- Outer tube of a telescoping bicycle seatpost. It is clamped in the frame and guides a sliding 25 mm tube. Positions are from its foot face.
- Frame: 31.6 mm bore; at least the lowest 240 mm must enter it.
- Foot: takes an actuator with an M29 × 1 male thread. Its body is only 28 mm across, so no shoulder stops it on the foot face: it goes 8 mm in, where its end face, 27.6 mm across, must land on a step.
- Top: a bushing 28 mm across and 18.5 mm long sits inside; its 31 mm flange rests on the end face at 268 mm. A collar with an M33 × 1 female thread, 8.3 mm deep, clamps the flange.
- A second bushing, 26.42 mm across, slides between 22 and 206 mm.
- Two keys, 4 mm wide, at left and right, reach 14.2 mm from the axis and slide between 39 and 244 mm.
- Bending: 223 Nm fore and aft at the frame's edge, 110 mm above the post's foot (83 mm up this tube), 100,000 times.
- Rain, mud and grease; 20,000 a year.

The two keys need straight grooves the whole way, so I start from a 6061-T6 extrusion with the grooves in it. Bore and grooves are broached to size, the outside and threads are turned, and the tube is anodised.

The outside is 31.55 mm for the frame. The 26.5 mm bore gives the sliding bushing 0.08 mm of play and leaves a 2.5 mm wall. The section modulus is about 1550 mm³, so 223 Nm gives 144 MPa against a yield near 275. Over 100,000 loads fatigue counts for more: bare 6061-T6 bears about 170 MPa, fully reversed. That leaves a bare tube 15% to spare, but anodising and rubbing at the frame's edge can take more than that. Whether the tube passes is therefore open: finished tubes must bear the 100,000 loads in a fatigue test before any are sold. The grooves are 4.08 mm wide and run 14.3 mm from the axis, leaving about 1.3 mm of wall at their corners. They lie at the sides, near the neutral axis.

Near the top the tube flares to 35.5 mm, which makes room for the M33 thread around a 28 mm bushing seat. The seat is 19 mm deep, so the bushing's flange lands before its end does. Both threads end in reliefs.

A permanent line marked "MIN INSERT" runs round the tube, its upper edge 83 mm from the foot face. With less than 83 mm of the tube in the frame, the rider bends it harder than reckoned here, and it may break; the whole line must therefore be hidden in the frame. The anodising is dyed dark, and after it a laser bleaches the mark into the dye, so that it cuts no notch.

The part in FreeCAD (millimetres):

```python
"""Lower tube."""

import FreeCAD as App
import Part
from FreeCAD import Vector

POST_D = 31.55  # for a 31.6 mm seat tube
BODY_SHOWS = 27
BODY_THREAD = 29
RUN_OUT = 1.5
BODY_L = 35
TUBE_L, FLARE_X, FLARE_D, SEAM = 268, 253, 35.5, 259
TUBE_BORE, COLLAR_THREAD, BUSH_SEAT_D, BUSH_SEAT_L = 26.5, 33, 28, 19  # M33 x 1
BUSH_PLAY = 0.08
KEY_W = 4
KEYWAY_W = KEY_W + BUSH_PLAY
KEYWAY_R = 14.3


def turned(profile):
    """The solid turned about the x axis from a profile of (x, diameter)."""
    points = [(profile[0][0], 0), *[(x, d / 2) for x, d in profile], (profile[-1][0], 0)]
    wire = Part.makePolygon([Vector(x, y, 0) for x, y in points + points[:1]])
    return Part.Face(wire).revolve(Vector(0, 0, 0), Vector(1, 0, 0), 360)


def edge_at(shape, x):
    """The edge whose centre is nearest to x on the x axis."""
    return min(shape.Edges, key=lambda e: e.CenterOfMass.distanceToPoint(Vector(x, 0, 0)))


THREAD_END = BODY_L - BODY_SHOWS
LOWER_OUT = [(0, POST_D - 1.2), (2, POST_D), (FLARE_X, POST_D), (SEAM - 1.5, FLARE_D), (SEAM, FLARE_D), (SEAM, 31.6),
             (SEAM + 2, 31.6), (SEAM + 2, COLLAR_THREAD), (TUBE_L - 0.7, COLLAR_THREAD), (TUBE_L, COLLAR_THREAD - 1.4)]
LOWER_FOOT_IN = [(0, BODY_THREAD), (THREAD_END - RUN_OUT, BODY_THREAD), (THREAD_END - RUN_OUT, BODY_THREAD + 0.1), (THREAD_END, BODY_THREAD + 0.1), (THREAD_END, TUBE_BORE)]
LOWER_TOP_IN = [(TUBE_L - BUSH_SEAT_L - 2, TUBE_BORE), (TUBE_L - BUSH_SEAT_L, BUSH_SEAT_D), (TUBE_L - 0.5, BUSH_SEAT_D), (TUBE_L, BUSH_SEAT_D + 1)]

# the flare's two round edges have their centres on the x axis
tube = turned(LOWER_OUT)
tube = tube.makeFillet(12, [edge_at(tube, FLARE_X)])
tube = tube.makeFillet(2, [edge_at(tube, SEAM - 1.5)])
tube = tube.cut(turned(LOWER_FOOT_IN + LOWER_TOP_IN))

keyways = Part.makeBox(TUBE_L, 2 * KEYWAY_R, KEYWAY_W, Vector(0, -KEYWAY_R, -KEYWAY_W / 2))

# the "MIN INSERT" line, 83 mm from the foot face, is lasered into the anodising and has no depth to draw
result = tube.cut(keyways).removeSplitter()
Part.show(result)
```
